Inside a model-aircraft servo, the control board and a 5.6 g motor above it must be pressed upward against their seat, so that they don't rattle in flight. This part does it from the cover's floor.

- Gap between floor and board: 0.7 mm, with moulding tolerances.
- Datum: a soldered motor tag that stands 0.3 mm out of the board's underside, on the case's centre line.
- Keep clear of a second tag 8.4 mm toward the motor end, and of sensor joints that begin 7.1 mm the other way.
- Free width of the floor: 11.2 mm.
- It must stay in the cover while that is fitted.
- Vibration, -10 to 45 °C.
- Quantity: 50,000 a year.

The gap varies from case to case, so the part has to be soft. Foam 1.0 mm thick, squeezed to 0.7 mm, gives up 30% of its height. It still presses if the gap grows by a tenth or two. A rigid moulded post would either miss the board or bend it.

The pad is 13 x 9.4 mm, centred on the datum tag. It ends 6.5 mm to each side, short of the second tag and of the sensor's joints, and leaves 0.9 mm to each side wall. The large area spreads a light pressure over the board. A 3 mm hole in the middle clears the tag and its solder, which would otherwise dig in.

Self-adhesive sheet holds it to the cover's floor. One stroke of a steel-rule die cuts hole and outline, and the rounded corners resist peeling.

The model, in build123d:

```python
"""Cushion."""

import functools
from build123d import *

STAGE_1 = (0.2, 9, 51, 0.4, 0.04)
STAGE_4 = (0.3, 13, 35, 0.4, 0.03)
OUTPUT_X = -7.0
MIDDLE_X = OUTPUT_X + STAGE_4[0] * (STAGE_4[1] + STAGE_4[2]) / 2
MOTOR_X = MIDDLE_X + STAGE_1[0] * (STAGE_1[1] + STAGE_1[2]) / 2
CUSHION_L, CUSHION_W, CUSHION_T, CUSHION_X, CUSHION_HOLE_D = 13, 9.4, 1.0, 2, 3  # foam, squeezed by 30% under the board
PAD_R = 1
TAG_X = 4.2
TAG_HOLES = [(MOTOR_X + way * TAG_X, 0) for way in (-1, 1)]


@functools.cache
def make_cushion():
    """At its free thickness. It holds board and motor up against their seat; its hole clears a tag."""
    with BuildPart() as cushion:
        with BuildSketch():
            RectangleRounded(CUSHION_L, CUSHION_W, PAD_R)
            with Locations((TAG_HOLES[0][0] - CUSHION_X, 0)):
                Circle(CUSHION_HOLE_D / 2, mode=Mode.SUBTRACT)
        extrude(amount=CUSHION_T)
    return cushion.part


result = make_cushion()
```
